- One of four feet that hold a tall, narrow power supply upright. Each stand has a right and a left foot joined by a tie. Two right ones per unit: 4,000 a year.
- Datum: floor level, middle of the tower's width, rear face of the tie; x right, y back, z up.
- Case: underside at z 18, right face at x 44, 443 mm high, 320 N. It is lowered in and lifts out again.
- Tie: 2 mm plate in front of y 0, x ±44, z 0 to 16; an M4 x 6 screw comes through it at x 23.5, z 6.
- Load: a sideways push of 50 N at the top of the case. The two right feet share it, and may then carry the whole weight.
- Reach: no further than x 115.
- Stands in view on office floors.

Against 50 N at 461 mm the feet must touch the floor at least 50 x 461 / 320 = 72 mm from the middle. These do so out to 99 mm and end at 102.

A channel bent from 2 mm steel gives the stiffness. Its 48 mm web stands 0.5 mm off the case and reaches 85 mm up its side. There the push comes to (50 x 443 - 320 x 44) / 85 / 2 = 47 N, which stresses the narrow neck to about 7 MPa. The two cheeks slope down at 45 degrees to the toe.

At z 22 the web leaves the cheeks and folds in under the case as a shelf. From the shelf a leg folds down to the floor behind the tie, with a pressed-in M4 nut for its screw. The leg carries 160 N at about 5 MPa beside the nut. The nut's centre is 7 mm above the leg's lower edge, since makers ask at least 6.9 mm for an M4 press-in nut. At z 6, level with the tie's screw, it would be 0.9 mm short, so the edge might bulge and the nut hold less well. The tie's designer is therefore asked to move both screw holes up 1 mm, to z 7, and the left foot's designer to move its nut likewise. No foot should be made before the tie's change is agreed, since a screw at z 6 sits 1 mm too low to enter this nut.

The curved outline suits the laser; the brake makes the bends, and powder coat finishes the foot.

The part in FreeCAD (millimetres):

```python
"""Right foot. A channel whose web bears on the case. The web ends in a shelf under the case, with a leg that takes the tie.

The origin is on the floor, at the web's face toward the case and the foot's front edge: x 44.5, y -24 from the datum."""

import FreeCAD as App
import Part
from FreeCAD import Vector

WIDTH = 88
SIDE = WIDTH / 2
LIFT = 18  # the stands hold the case this far above the floor
CLINCH_HOLE = {3: 4.2, 4: 5.4}
FOOT_T, FOOT_W, FOOT_H, FOOT_REACH, FOOT_NECK, FOOT_TOE = 2, 48, 103, 57.5, 13, 19
FOOT_TOP_R, FOOT_WAIST_R, FOOT_TOE_R, FOOT_CHAMFER = 8, 50, 15, 3
FOOT_X = SIDE + 0.5
TIE_Y, TIE_SCREW_X, TIE_SCREW_Z = 22, 23.5, 7  # an M4 press-in nut needs 6.9 from its centre to the leg's lower edge
SHELF_L, LEG_L, RELIEF = 32, 20, 2


def slab(x, y, z):
    """A box between two values on each axis."""
    size = [max(v) - min(v) for v in (x, y, z)]
    return Part.makeBox(*size, Vector(min(x), min(y), min(z)))


def rounded(shape, radius, *middles):
    """The shape with a fillet on each edge whose middle is given."""
    edges = [e for e in shape.Edges if any((e.CenterOfMass - Vector(*m)).Length < 1e-4 for m in middles)]
    return shape.makeFillet(radius, edges)


t, c, leg_y = FOOT_T, FOOT_CHAMFER, TIE_Y + FOOT_T  # every inside bend radius is one thickness
web_end, edge = LIFT + 2 * t, 2.5 * t
knee = FOOT_TOE + FOOT_REACH - FOOT_NECK  # the slope is 45 degrees

channel = rounded(
    slab((0, FOOT_REACH), (0, FOOT_W), (0, FOOT_H)),
    2 * t,
    (0, 0, FOOT_H / 2),
    (0, FOOT_W, FOOT_H / 2),
).cut(
    rounded(
        slab((t, FOOT_REACH), (t, FOOT_W - t), (0, FOOT_H)),
        t,
        (t, t, FOOT_H / 2),
        (t, FOOT_W - t, FOOT_H / 2),
    )
)
foot = channel.cut(slab((0, 2 * t), (0, FOOT_W), (0, web_end)))
for y in ((0, t), (FOOT_W - t, FOOT_W)):
    foot = foot.fuse(slab((0, 2 * t), y, (0, web_end - RELIEF)))
foot = foot.removeSplitter()

points = [(0, c), (c, 0), (FOOT_REACH - c, 0), (FOOT_REACH, c), (FOOT_REACH, FOOT_TOE), (FOOT_NECK, knee), (FOOT_NECK, FOOT_H), (0, FOOT_H)]
wire = Part.makePolygon([Vector(x, 0, z) for x, z in points + points[:1]])
outline = Part.Face(wire).extrude(Vector(0, FOOT_W, 0))
for (x, z), radius in (((FOOT_REACH, FOOT_TOE), FOOT_TOE_R), ((FOOT_NECK, knee), FOOT_WAIST_R), ((FOOT_NECK, FOOT_H), FOOT_TOP_R)):
    outline = rounded(outline, radius, (x, FOOT_W / 2, z))
foot = foot.common(outline)

shelf_x, shelf_y = LEG_L + RELIEF - SHELF_L, (edge, FOOT_W - edge)
shelf = (
    rounded(slab((shelf_x, t), shelf_y, (LIFT - t, web_end)), 2 * t, (t, FOOT_W / 2, LIFT - t))
    .cut(rounded(slab((shelf_x, 0), shelf_y, (LIFT, web_end)), t, (0, FOOT_W / 2, LIFT)))
    .fuse(slab((-SHELF_L, -2 * t), (leg_y + 2 * t, FOOT_W - edge), (LIFT - t, LIFT)))
)

leg_x, leg_middle = (-SHELF_L, LEG_L - SHELF_L), LEG_L / 2 - SHELF_L
leg = rounded(
    slab(leg_x, (leg_y, leg_y + 3 * t), (0, LIFT)), 2 * t, (leg_middle, leg_y, LIFT)
).cut(
    rounded(slab(leg_x, (leg_y + t, leg_y + 3 * t), (0, LIFT - t)), t, (leg_middle, leg_y + t, LIFT - t))
)

tie_hole = Part.makeCylinder(
    CLINCH_HOLE[4] / 2, t, Vector(TIE_SCREW_X - FOOT_X, leg_y, TIE_SCREW_Z), Vector(0, 1, 0)
)

result = foot.fuse(shelf).fuse(leg).cut(tie_hole).removeSplitter()
Part.show(result)
```
